Goods ride on top of the robot in this part. It carries 120 kg, spread over its floor, and bins must not slide off when the robot brakes. The buyer wants at least 450 x 530 mm of flat floor and wipes it down every day.

Datum: the middle of its underside; x to the left, y rearward. It rests on four pegs with heads 20 across, welded on underneath at (±211, -104) and (±150, 220). On the right, a button bracket stands at x = -257, from y = -85 to 91. Elsewhere keep within 300 of the middle to the sides and 320 lengthwise. The whole robot may be 650 high, and this underside is at 501.

Hands and sleeves pass over the edges all day. One per robot, 200 a year.

Daily wiping would soon find any chip in a coating, so the tray is bare 304 stainless steel. Laser cutting and four folds need no special tool at 200 a year.

The flat floor is 500 x 590. Outside, the tray is 512 wide, so it clears the button bracket by 1 mm.

It overhangs the front pegs by 191 mm. With 2 N per mm of length, the bending there is 2 x 191² / 2 = 36 N m. A flat 3 mm sheet would see 49 MPa and its edge would sag at least 1.5 mm. The rims, 46 high, act as beams and bring the stress to some 10 MPa, and they also keep the bins in.

The rims' corners are welded shut and ground. Both top edges are taken off by 0.5 for hands. The floor has no holes, because the pegs are welded on from below.

The model, in CadQuery:

```python
"""Tray."""

import cadquery as cq

SIDES = (1, -1)  # left, right

DECK_W, DECK_L, TRAY_T, TRAY_H = 500, 590, 3, 46
RIM_BREAK = 0.5  # on both edges of each rim's top
TRAY_X, TRAY_Y = DECK_W / 2 + 2 * TRAY_T, DECK_L / 2 + 2 * TRAY_T


def folded(plane, half, length):
    """Bent sheet with a rim on either side; the inside radius is the sheet's thickness."""
    t = TRAY_T
    sheet = (
        cq.Workplane(plane)
        .moveTo(-half, TRAY_H)
        .lineTo(-half, 2 * t)
        .tangentArcPoint((2 * t, -2 * t))
        .lineTo(half - 2 * t, 0)
        .tangentArcPoint((2 * t, 2 * t))
        .lineTo(half, TRAY_H)
        .lineTo(half - t, TRAY_H)
        .lineTo(half - t, 2 * t)
        .tangentArcPoint((-t, -t))
        .lineTo(-half + 2 * t, t)
        .tangentArcPoint((-t, t))
        .lineTo(-half + t, TRAY_H)
        .close()
        .extrude(length / 2, both=True)
    )
    rims = (  # the rims reach on into the corners
        cq.Workplane(plane)
        .pushPoints([(s * (half - t / 2), (TRAY_H + 2 * t + 1) / 2) for s in SIDES])
        .rect(t, TRAY_H - 2 * t - 1)
        .extrude(length / 2 + t - 0.2, both=True)
    )
    return sheet.union(rims)


def folded_tray():
    """Four rims folded up. Their corners are welded shut and ground, and drawn without the bead"""
    return folded("XZ", TRAY_X, DECK_L).union(folded("YZ", TRAY_Y, DECK_W))


result = (
    folded_tray()
    .faces(">Z")
    .edges()
    .filter(lambda edge: edge.Length() > 2 * TRAY_T)
    .chamfer(RIM_BREAK)
)
```
